The rear end of a small brushed motor needs an insulating closure, 30,000 a year, that centres a 5 × 2.3 mm ball bearing, carries brush gear and terminals, and can be turned for timing before the housing's rim is pushed in at four places, 45° from the terminals. With the body's rear plane as zero and forward positive, the housing's rim starts at 0.7 mm (12.9 outside, 12.2 inside), its 11.4 mm bore at 2.2 mm, and the bearing lies from −1 to 1.3 mm. Two terminals, 2 × 0.2 mm and 9 mm apart, run from −5 to 6.5 mm; two 1.4 mm pins at (−2.8, 2.6) and (2.8, −2.6), terminals on x, have feet from 1.2 to 4.2 mm with 2 mm springs above; a 4.2 mm assembly plug leaves through the middle. It meets soldering heat, and 10 N on a terminal or forward on the bearing.

Soldering heat calls for PPS with 40% glass, moulded over terminals and pins. Moulding alone would not hold the bearing true, so the 11.38 mm land and the 4.97 mm seat are then turned in one chucking.

The land is the only pilot, with 0.01 mm a side. The 12 mm step behind it clears the rim by 0.1 mm, so the cap turns freely with its 0.7 mm flange seated. Four scallops receive the rim, and a tool can turn the cap by them.

The bearing has 0.03 mm of press in a 7 mm boss, about 1 mm of wall. A 4.4 mm hole lets the plug out and leaves a ledge for the outer ring.

Inside, the skirt is thickened to flats 7.4 mm apart, which encloses the terminals up to 5 mm. Posts of 2.8 mm surround the upper 1.8 mm of the pins' feet; the floor holds the rest. Plus and minus signs, 0.1 mm deep, mark the terminals.

The model, in FreeCAD:

```python
"""Cap. Origin in the rear face. bare: without the rooms of tabs and pins."""

import FreeCAD as App
import Part
from FreeCAD import Vector

BODY_L = 36
BORE_D = 11.4
RIM_D = 12.9  # the thin rim that is staked
RIM_L = 1.3
RIM_BORE = 12.2
LEAD_IN = 0.3
MOUTH = 0.2  # lead-in of the bore, and of the cap's land that enters it
DENTS = 4
DENT_R = 3
DENT_DEPTH = 0.6
DENT_L = 1.2
REAR_BEARING_D = 5
REAR_BEARING_W = 2.3
RING_EDGE = 0.15
REAR_SEAT_D = REAR_BEARING_D - 0.03  # bored for a press fit; a spring on the motor's shaft also pushes the bearing forward, onto the seat's floor
TRACK_D = 4.2
FLANGE_T = 0.7
ROOT_R = 0.3  # of moulded corners
BOSS_D = 7
BOSS_H = 1
CAP_T = 2.4
CAP_HOLE = TRACK_D + 0.2  # passes the plug that holds the brushes apart
STEP_D = RIM_BORE - 0.2  # clear of the rim, until that is staked
STEP_TOP = FLANGE_T + RIM_L - 0.1  # clear of the bore's mouth: the flange alone seats, on the rim's edge
LAND_D = BORE_D - 0.02  # the only pilot, turned with the bearing seat; the cap turns on it for timing
LAND_TOP = 3.4
SKIRT_D = BORE_D - 0.2
SKIRT_BORE = 9.7
SKIRT_TOP = 5
SKIRT_FLATS = 7.4
POST_D = 2.8
POST_TOP = 4.2
SPRING_POCKET_D = 2.3
SIGN_AT = (3.9, -2.1)  # plus and minus, beside the tabs
SIGN = (1.6, 0.3)
SIGN_DEPTH = 0.1
TAB_SPACING = 9
TAB_W = 2
TAB_T = 0.2
TAB_OUT = 5
TAB_IN = 6.5
TAB_CORNER = 0.4
TAB_SLOT = (1.8, 0.9)
TAB_SLOT_AT = 1.7  # from the tip
TAB_ANCHOR_D = 1
TAB_EYE_D = 0.5
TAB_EYE_AT = TAB_IN - 0.7
PIVOT = (-2.8, 2.6)
PIN_D = 1  # ground, h6
ARBOR_D = 1.4  # guides the spring; the brush stands on its shoulder
ARBOR_L = 1.5
PIN_FOOT_L = 3  # moulded into the cap
PIN_WAIST = (1.15, 0.6)  # diameter and length of the groove in the foot, which the plastic fills
PIN_TIP_L = 0.5
PIN_POINT = 0.15
CLIP_GROOVE = (0.8, 0.25)  # for an E-clip DIN 6799, size 0.8
BRUSH_T = 3
BRUSH_PLAY = 0.1
RIM_WALL = (RIM_D - RIM_BORE) / 2
SPRING_Z = -BODY_L + POST_TOP
BRUSH_Z = SPRING_Z + ARBOR_L
CLIP_Z = BRUSH_Z + BRUSH_T + BRUSH_PLAY
ORIGIN = Vector(0, 0, 0)
Z_DIR = Vector(0, 0, 1)


def placed(shape, places):
    """Copies of the shape at the places."""
    return [shape.transformed(place.toMatrix()) for place in places]


def round_dents(shape):
    """Copies of the shape, which stands at the origin, at the stakes between the tabs."""
    shape = shape.translated(Vector(RIM_D / 2 + DENT_R - DENT_DEPTH, 0, 0))
    return [shape.rotated(ORIGIN, Z_DIR, (180 + 360 * i) / DENTS) for i in range(DENTS)]


def dents(grow=0.0):
    """The stakes' cones between the tabs, from the rim's edge at z = 0; grown by the rim's wall, they are its inside."""
    return round_dents(Part.makeCone(DENT_R + grow, DENT_R + grow - DENT_DEPTH * RIM_L / DENT_L, RIM_L))


def make_tab():
    """Flat on z = 0, along x from the cap's rear face."""
    tab = Part.makeBox(TAB_IN + TAB_OUT, TAB_W, TAB_T, Vector(-TAB_OUT, -TAB_W / 2, 0))
    corners = [e for e in tab.Edges if abs(e.CenterOfMass.z - TAB_T / 2) < 0.01]
    tab = tab.makeFillet(TAB_CORNER, corners)
    length, width = TAB_SLOT
    slot_x = TAB_SLOT_AT - TAB_OUT
    straight = length - width
    slot = Part.makeBox(straight, width, TAB_T, Vector(slot_x - straight / 2, -width / 2, 0))
    slot = slot.multiFuse([Part.makeCylinder(width / 2, TAB_T, Vector(slot_x + dx, 0, 0))
                           for dx in (-straight / 2, straight / 2)]).removeSplitter()
    tab = tab.cut(slot)
    # the cap's plastic runs through it
    tab = tab.cut(Part.makeCylinder(TAB_ANCHOR_D / 2, TAB_T, Vector(CAP_T, 0, 0)))
    # takes the strand
    return tab.cut(Part.makeCylinder(TAB_EYE_D / 2, TAB_T, Vector(TAB_EYE_AT, 0, 0)))


SIDES = [App.Placement(ORIGIN, App.Rotation(Z_DIR, angle)) for angle in (0, 180)]
TAB_PLACES = [side * App.Placement(Vector((TAB_SPACING + TAB_T) / 2, 0, 0), App.Rotation(Vector(0, 1, 0), -90))
              for side in SIDES]  # in the cap
PIVOTS = [side * App.Placement(Vector(*PIVOT, 0), App.Rotation()) for side in SIDES]
PIN_PLACES = [pivot * App.Placement(Vector(0, 0, POST_TOP), App.Rotation()) for pivot in PIVOTS]  # in the cap


def make_pivot_pin():
    """Origin in the top of the cap's post."""
    groove = CLIP_Z - SPRING_Z
    top = groove + CLIP_GROOVE[1] + PIN_TIP_L
    arbor = Part.makeCylinder(ARBOR_D / 2, PIN_FOOT_L + ARBOR_L, Vector(0, 0, -PIN_FOOT_L))
    pin = Part.makeCylinder(PIN_D / 2, top)
    pin = pin.makeChamfer(PIN_POINT, [e for e in pin.Edges if e.CenterOfMass.z > top - 0.01])
    pin = arbor.fuse(pin).removeSplitter()
    for (root, length), z in ((PIN_WAIST, -(PIN_FOOT_L + PIN_WAIST[1]) / 2), (CLIP_GROOVE, groove)):
        base = Vector(0, 0, z)
        ring = Part.makeCylinder(ARBOR_D, length, base).cut(Part.makeCylinder(root / 2, length, base))
        pin = pin.cut(ring)
    return pin


bare = False

boss = Part.makeCylinder(BOSS_D / 2, BOSS_H, Vector(0, 0, -BOSS_H))
boss = boss.makeFillet(ROOT_R, [e for e in boss.Edges if e.CenterOfMass.z < -BOSS_H + 0.01])
flange = Part.makeCylinder(RIM_D / 2, FLANGE_T)
# step, pilot land and the skirt that leads it in
profile = [(0, 0), (STEP_D / 2, 0), (STEP_D / 2, STEP_TOP), (LAND_D / 2, STEP_TOP), (LAND_D / 2, LAND_TOP),
           (SKIRT_D / 2, LAND_TOP + MOUTH), (SKIRT_D / 2, SKIRT_TOP - LEAD_IN), (SKIRT_D / 2 - LEAD_IN, SKIRT_TOP),
           (0, SKIRT_TOP), (0, 0)]
skirt = Part.Face(Part.makePolygon([Vector(x, 0, z) for x, z in profile])).revolve(ORIGIN, Z_DIR, 360)
cap = flange.multiFuse([boss, skirt]).removeSplitter()

# scallops for the stakes, by which the cap is also turned
cap = cap.cut(round_dents(Part.makeCylinder(DENT_R + RIM_WALL, FLANGE_T)))
cap = cap.cut([dent.translated(Vector(0, 0, FLANGE_T)) for dent in dents(RIM_WALL)]).removeSplitter()

# polarity
minus = Part.makeBox(SIGN[0], SIGN[1], SIGN_DEPTH, Vector(-SIGN[0] / 2, -SIGN[1] / 2, 0))
plus = minus.fuse(minus.rotated(ORIGIN, Z_DIR, 90)).removeSplitter()
cap = cap.cut([plus.translated(Vector(SIGN_AT[0], SIGN_AT[1], 0)),
               minus.translated(Vector(-SIGN_AT[0], SIGN_AT[1], 0))])

# room inside the skirt, which is thickened round the tabs
room = Part.makeCylinder(SKIRT_BORE / 2, SKIRT_TOP, Vector(0, 0, CAP_T))
room = room.common(Part.makeBox(SKIRT_FLATS, SKIRT_BORE + 1, SKIRT_TOP,
                                Vector(-SKIRT_FLATS / 2, -(SKIRT_BORE + 1) / 2, CAP_T)))
cap = cap.cut(room)

# posts round the pivot pins, and pockets for the springs
post = Part.makeCylinder(POST_D / 2, POST_TOP - CAP_T, Vector(0, 0, CAP_T))
post = post.rotated(ORIGIN, Z_DIR, 180)  # the seam is buried in the skirt
cap = cap.multiFuse(placed(post, PIVOTS)).removeSplitter()
floor_edges = [e for e in cap.Edges
               if abs(e.BoundBox.ZMin - CAP_T) < 0.01 and abs(e.BoundBox.ZMax - CAP_T) < 0.01]
cap = cap.makeFillet(ROOT_R, floor_edges)
pocket = Part.makeCylinder(SPRING_POCKET_D / 2, ARBOR_L, Vector(0, 0, POST_TOP))
cap = cap.cut(placed(pocket, PIVOTS))

# seat of the rear bearing, open to the outside
cap = cap.cut(Part.makeCylinder(REAR_SEAT_D / 2, REAR_BEARING_W, Vector(0, 0, -BOSS_H)))
seat_edge = [e for e in cap.Edges
             if abs(e.CenterOfMass.z + BOSS_H) < 0.01 and abs(e.BoundBox.XMax - REAR_SEAT_D / 2) < 0.05]
cap = cap.makeChamfer(RING_EDGE, seat_edge)
cap = cap.cut(Part.makeCylinder(CAP_HOLE / 2, BOSS_H + SKIRT_TOP + 2, Vector(0, 0, -BOSS_H - 1)))

if not bare:
    cap = cap.cut(placed(make_tab(), TAB_PLACES))
    cap = cap.cut(placed(make_pivot_pin(), PIN_PLACES))

result = cap
Part.show(result)
```
